In a panel air flow meter, this part is the see-through passage where a loose 5.5 mm, 0.23 g ball shows 0.5 to 5 L/min, with marks every 0.2 above 1, at least 1.5 mm apart, at up to 8 bar. Measured up from its bottom and back from its front, it takes a valve at height 12 (6.6 mm O-ring neck to 2 deep, M8 x 1 to 8, side outlets at 8.8, nose ring sealing round the inlet on a floor at 12.5) and a top plug 10 back (11.8 mm head between heights 94 and 91.5, 8.1 mm O-ring neck to 89.5, M10 x 1.5 to 84, ball stop at 80.5). From behind come M10 x 1 fittings at 12 and 82, 5.3 mm in, and M4 screws at 29.5 and 64.5, 5 mm in; O-ring cord is 1.5 mm, and 10,000 are needed yearly.

The ball's weight over its section is 95 Pa, which drives air past it at about 12.6 m/s. A bore widening from 5.6 mm at height 22 to 6.41 mm at height 80 then spreads the scale over 45.8 mm, with the closest marks 1.78 mm apart.

The part is clear acrylic, 20 x 26 x 94 mm. A section that thick would mould with voids, so it is milled from cast bar, then annealed and polished.

The 3.3 mm feed hole is drilled from the top, through the bore, into the valve chamber. The bottom stays solid, and the hole's rim carries the ball at rest. A 2 mm hole leads to the upper port.

Counterbores of 9 and 10.5 mm leave 1.2 mm round the two necks and squeeze the cord by 20%. The rear ports are 8.5 mm deep, with drilled room beyond the 7 mm of thread, and leave 5 mm of solid behind the valve chamber.

The model, in FreeCAD:

```python
"""Body."""

import FreeCAD as App
import Part
from FreeCAD import Vector
from math import radians, tan

WIDTH, DEPTH, HEIGHT, EDGE_BREAK, CORNER_R = 20, 26, 94, 0.2, 0.4
PORT_PITCH, MOUNT_PITCH = 70, 35
INLET_Z, OUTLET_Z = (HEIGHT - PORT_PITCH) / 2, (HEIGHT + PORT_PITCH) / 2
MOUNT_ZS = (HEIGHT - MOUNT_PITCH) / 2, (HEIGHT + MOUNT_PITCH) / 2
PORT_D, PORT_P, PORT_TAP, PORT_DEPTH = 10, 1, 7, 8.5  # M10 x 1; 8 bar pushes a fitting out with 63 N
MOUNT_D, MOUNT_P, MOUNT_TAP, MOUNT_DEPTH = 4, 0.7, 5.4, 6.5  # M4 panel screws
DRILL_POINT, CHAMFER = 140, 0.3
OUTLET_D, INLET_D, CHAMBER_DEPTH = 2, 1.5, 12.5
BORE_Y = 10
FEED_D = 3.3
BORE_LOW_Z, BORE_TOP_Z = 22, 80
BORE_LOW_D, BORE_TOP_D = 5.6, 6.41
MAJOR_ZS, DIVISIONS = [27, 33.7, 44.7, 53.6, 62.7, 72.8], 5
MINOR_ZS = [a + (b - a) * k / DIVISIONS for a, b in zip(MAJOR_ZS[1:], MAJOR_ZS[2:]) for k in range(1, DIVISIONS)]
TICKS = [(MAJOR_ZS, 5, 0.6), (MINOR_ZS, 4, 0.4)]  # heights, length, width
TICK_ANGLE, TICK_ROOT = 60, 0.04
GLAND_GAP = 1.2
GLAND_DEPTH = 2
PLUG_D = 10
PLUG_P = 1.5
PLUG_TAP = 11.75
RECESS_D = 12
HEAD_H = 2.5
PLUG_NECK_D = 8.1
PLUG_GLAND_D = PLUG_NECK_D + 2 * GLAND_GAP
VALVE_D = 8
VALVE_P = 1
VALVE_TAP = 9
NECK_D = 6.6
VALVE_GLAND_D = NECK_D + 2 * GLAND_GAP

UP, DOWN = Vector(0, 0, 1), Vector(0, 0, -1)
BACK, FRONT = Vector(0, 1, 0), Vector(0, -1, 0)


def point_length(d):
    """Length of the cone that a drill of diameter d leaves."""
    return d / 2 / tan(radians(DRILL_POINT / 2))


def half_section(*outline):
    """Closed half profile of a turned outline on the bore axis, given as (diameter, z) corners."""
    points = [Vector(d / 2, BORE_Y, z) for d, z in outline]
    return Part.Face(Part.makePolygon(points + points[:1]))


body = Part.makeBox(WIDTH, DEPTH, HEIGHT, Vector(-WIDTH / 2, 0, 0))
body = body.makeFillet(CORNER_R, [e for e in body.Edges if abs(e.tangentAt(e.FirstParameter).y) > 0.99])
ends = [f for f in body.Faces if abs(f.normalAt(0, 0).y) > 0.99]
body = body.makeChamfer(EDGE_BREAK, [e for f in ends for e in f.Edges])

# Feed hole, metering bore and outlet chamber
bore = half_section((0, INLET_Z), (FEED_D, INLET_Z), (FEED_D, BORE_LOW_Z), (BORE_LOW_D, BORE_LOW_Z), (BORE_TOP_D, BORE_TOP_Z),
                    (PLUG_D - PLUG_P, BORE_TOP_Z), (PLUG_D - PLUG_P, HEIGHT), (0, HEIGHT))
body = body.cut(bore.revolve(Vector(0, BORE_Y, 0), UP, 360))

# Plug port
top = Vector(0, BORE_Y, HEIGHT)
seat = Vector(0, BORE_Y, HEIGHT - HEAD_H)
for tool in (
    Part.makeCylinder(PLUG_D / 2, PLUG_TAP, top, DOWN),
    Part.makeCylinder(RECESS_D / 2, HEAD_H, top, DOWN),
    Part.makeCylinder(PLUG_GLAND_D / 2, GLAND_DEPTH, seat, DOWN),
    Part.makeCone(PLUG_GLAND_D / 2 + CHAMFER, PLUG_GLAND_D / 2, CHAMFER, seat, DOWN),
):
    body = body.cut(tool)

# Valve port, valve chamber and inlet hole
inlet = Vector(0, 0, INLET_Z)
for tool in (
    Part.makeCylinder(VALVE_GLAND_D / 2, GLAND_DEPTH, inlet, BACK),
    Part.makeCone(VALVE_GLAND_D / 2 + CHAMFER, VALVE_GLAND_D / 2, CHAMFER, inlet, BACK),
    Part.makeCylinder(VALVE_D / 2, VALVE_TAP, inlet, BACK),
    Part.makeCylinder((VALVE_D - VALVE_P) / 2, CHAMBER_DEPTH, inlet, BACK),
    Part.makeCylinder(INLET_D / 2, DEPTH, inlet, BACK),
):
    body = body.cut(tool)

# Rear ports, outlet hole and mounting holes
for z in (INLET_Z, OUTLET_Z):
    port = Vector(0, DEPTH, z)
    body = body.cut(Part.makeCylinder((PORT_D - PORT_P) / 2, PORT_DEPTH, port, FRONT))
    body = body.cut(Part.makeCylinder(PORT_D / 2, PORT_TAP, port, FRONT))
body = body.cut(Part.makeCylinder(OUTLET_D / 2, DEPTH - BORE_Y, Vector(0, DEPTH, OUTLET_Z), FRONT))

core = MOUNT_D - MOUNT_P
for z in MOUNT_ZS:
    mount = Vector(0, DEPTH, z)
    body = body.cut(Part.makeCylinder(core / 2, MOUNT_DEPTH, mount, FRONT))
    body = body.cut(Part.makeCylinder(MOUNT_D / 2, MOUNT_TAP, mount, FRONT))
    body = body.cut(Part.makeCone(core / 2, 0, point_length(core), Vector(0, DEPTH - MOUNT_DEPTH, z), FRONT))

# Ticks
for heights, length, width in TICKS:
    depth = (width - TICK_ROOT) / 2 / tan(radians(TICK_ANGLE / 2))
    x = (length - width) / 2  # centre of the round end
    groove = Part.Face(Part.makePolygon([
        Vector(-x, 0, -width / 2),
        Vector(-x, 0, width / 2),
        Vector(-x, depth, TICK_ROOT / 2),
        Vector(-x, depth, -TICK_ROOT / 2),
        Vector(-x, 0, -width / 2),
    ])).extrude(Vector(2 * x, 0, 0))
    round_end = Part.Face(Part.makePolygon([
        Vector(x, 0, 0),
        Vector(x, 0, width / 2),
        Vector(x, depth, TICK_ROOT / 2),
        Vector(x, depth, 0),
        Vector(x, 0, 0),
    ])).revolve(Vector(x, 0, 0), BACK, 180)
    tick = groove.multiFuse([round_end, round_end.mirror(Vector(0, 0, 0), Vector(1, 0, 0))]).removeSplitter()
    for z in heights:
        body = body.cut(tick.translated(Vector(0, 0, z)))

result = body.removeSplitter()
Part.show(result)
```
